Design the holder for an axle's outer bearing and its two shaft seals, where the axle leaves a pipe crawler's gas-filled hull. Distances run from the crawler's middle plane. The hull's side cover has a 29 mm hole from 53.5 to its outer face at 61, with four M3 threads on a 34.5 circle. The bearing, 24 outside and 6 wide, sits from 54.5 to 60.5, pressed on the axle. The two seals are 15 x 22 x 7 each and run on a 15 mm shaft from 61 to 75. The wheel's hub begins at 78. With the crawler's whole 96 N on one wheel, the bearing takes about 290 N radially. Up to 3 m of water stands outside, and a workshop must be able to change the seals. Yearly number: 1,200.

Bearing seat, seal seat and spigot must share one axis, so they are turned in one chucking. 6061-T6 is light and ample for 290 N.

The spigot is 28.98 in the 29 hole, which centres the part. The bearing's outer ring slides in its 24 mm seat, so the carrier comes off by hand and the bearing stays on the axle. Behind that seat follows a 22 mm bore for both seals, with a lead-in at its mouth so that their edges aren't cut. The seals go in from the hull side and stop against a lip at 75.

A groove 1.15 deep and 2 wide round the spigot takes an O-ring and leaves 1.3 mm of wall over the bearing. The flange, 41 across and 4 thick, has four clearance holes for M3. The nose is 27 across, a 2.5 mm wall round the seals, and ends at 76.5, 1.5 short of the wheel's hub.

CAD program (CadQuery, mm):

```python
"""Axle carrier."""

import cadquery as cq

CLEAR = {2: 2.4, 2.5: 2.9, 3: 3.4, 4: 4.5, 6: 6.6}
LEAD_IN = 0.5
SEAL_LEAD = (0.3, 0.8)  # 20 degrees at the mouth of every lip seal's seat, ISO 6194
GROOVE_W = 2.0
GROOVE_H = 1.15
BODY_Y = 56
COVER_T = 5
COVER_Y = BODY_Y + COVER_T
GEAR_FLOOR_Y = 45
BOSS_Y = 53.5
AXLE_BEARING = (12, 24, 6)
END_PLAY = 0.15
AXLE_SEAL = (15, 22, 7)
BEARING_Y = (GEAR_FLOOR_Y - AXLE_BEARING[2], BOSS_Y + 1)
LAND_D = AXLE_SEAL[0]
LAND_Y = BEARING_Y[1] + AXLE_BEARING[2]
SEAL_Y = (61, 68)
CARRIER_Y, CARRIER_SPIGOT_D, CARRIER_NOSE_D, CARRIER_GROOVE_Y = (54, 76.5), 29, 27, 57
CARRIER_FLANGE_D, CARRIER_FLANGE_T, CARRIER_PCD, CARRIER_PLAY = 41, 4, 34.5, 0.02


def spun(profile):
    """A solid of revolution about Z through (radius, z) points."""
    return cq.Workplane("XZ").polyline(profile).close().revolve(360, (0, 0, 0), (0, 1, 0))


(back, nose), spigot, top = CARRIER_Y, CARRIER_SPIGOT_D / 2 - CARRIER_PLAY / 2, COVER_Y + CARRIER_FLANGE_T
body = spun([
    (0, back), (spigot - LEAD_IN, back), (spigot, back + LEAD_IN),
    (spigot, CARRIER_GROOVE_Y), (spigot - GROOVE_H, CARRIER_GROOVE_Y),
    (spigot - GROOVE_H, CARRIER_GROOVE_Y + GROOVE_W), (spigot, CARRIER_GROOVE_Y + GROOVE_W),
    (spigot, COVER_Y), (CARRIER_FLANGE_D / 2, COVER_Y),
    (CARRIER_FLANGE_D / 2, top - LEAD_IN), (CARRIER_FLANGE_D / 2 - LEAD_IN, top),
    (CARRIER_NOSE_D / 2, top), (CARRIER_NOSE_D / 2, nose - 1),
    (CARRIER_NOSE_D / 2 - 1, nose), (0, nose),
])

# Bearing seat, seal seat and axle passage
bearing_r, seal_r, axle_r = AXLE_BEARING[1] / 2, AXLE_SEAL[1] / 2, (LAND_D + 1) / 2
shoulder, seal_end = LAND_Y + END_PLAY, SEAL_Y[1] + AXLE_SEAL[2]
bore = spun([
    (0, back), (bearing_r + LEAD_IN, back), (bearing_r, back + LEAD_IN), (bearing_r, shoulder),
    (seal_r + SEAL_LEAD[0], shoulder), (seal_r, shoulder + SEAL_LEAD[1]), (seal_r, seal_end),
    (axle_r, seal_end), (axle_r, nose), (0, nose),
])

screws = (
    cq.Workplane("XY", origin=(0, 0, COVER_Y))
    .polarArray(CARRIER_PCD / 2, 45, 360, 4)
    .circle(CLEAR[3] / 2)
    .extrude(CARRIER_FLANGE_T)
)

result = body.cut(bore).cut(screws)
```
